The drain stub of a water tank is welded into an end wall only 1.5 mm thick, and it carries a ball valve whose lever puts up to 15 N·m on it, bending it up and down. Design the reinforcement for the wall's inner face, 1,500 a year. Heights are from the kitchen floor, on the tank's middle line: the stub's 50 mm bore is centred at 56; the tank floor forms a valley with its lowest inside point at 24.6, rising at 17° to both sides; above, a sheet-metal hood 100 mm wide ends at 100 and must stay open underneath. The tank is drained through this bore, with fat and sediment in the water.

The stub's bending load has to reach something stiffer than a thin wall. A flat 4 mm plate of 304 fills the space between the floor and the hood, and is welded to both as well as to the wall and the stub. Over the plate's 75 mm of height at the middle, 15 N·m becomes a couple of about 200 N.

It is 140 wide, 20 mm more than the hood on each side, so the load spreads past the hood's corners. The lower edge follows the 17° valley for a close weld; the top is straight at 100. Lying flat on the wall, it takes only 4 mm from the hood's mouth.

The hole is 50 mm, equal to the stub's bore, so there is no step between them to catch sediment. The bore's lower edge is at 31, though, 6.4 mm above the lowest point of the valley, so a shallow pool with sediment stays in front of the plate and has to be wiped out. Laser cutting gives the whole shape, with no bends.

The model, in CadQuery:

```python
"""Drain doubler. Stands between floor and hood, and takes the leverage of the valve from the drain stub.

Drawn lying flat: y is the height above the kitchen floor, x = 225 the tank's middle line, and z points from the wall into the tank.
"""

from math import cos, radians, tan
import cadquery as cq

T = 1.5
MID = T / 2
PLATE = 4
DEPTH = 450
BOTTOM = 75
CENTRE = DEPTH / 2
FLAT_W, SUMP_ANGLE = 55, 17  # the floor falls from two flats to the drain
SUMP = (CENTRE - FLAT_W) * tan(radians(SUMP_ANGLE))
HOOD_Z = 100
DOUBLER_W = 140
DRAIN_Z = 56
PIPE_BORE = 50

# upper face of the floor sheet, at the drain and at the sides of the doubler
FLOOR_LOW = BOTTOM + MID - SUMP + MID / cos(radians(SUMP_ANGLE))
FLOOR_SIDE = FLOOR_LOW + DOUBLER_W / 2 * tan(radians(SUMP_ANGLE))

result = (
    cq.Workplane("XY")
    .polyline([
        (CENTRE, FLOOR_LOW),
        (CENTRE + DOUBLER_W / 2, FLOOR_SIDE),
        (CENTRE + DOUBLER_W / 2, HOOD_Z),
        (CENTRE - DOUBLER_W / 2, HOOD_Z),
        (CENTRE - DOUBLER_W / 2, FLOOR_SIDE),
    ])
    .close()
    .extrude(PLATE)
    # inside radius of one thickness at the fold of the floor
    .edges("|Z").edges("<Y")
    .fillet(T)
    .cut(cq.Workplane("XY").center(CENTRE, DRAIN_Z).circle(PIPE_BORE / 2).extrude(PLATE))
)
```
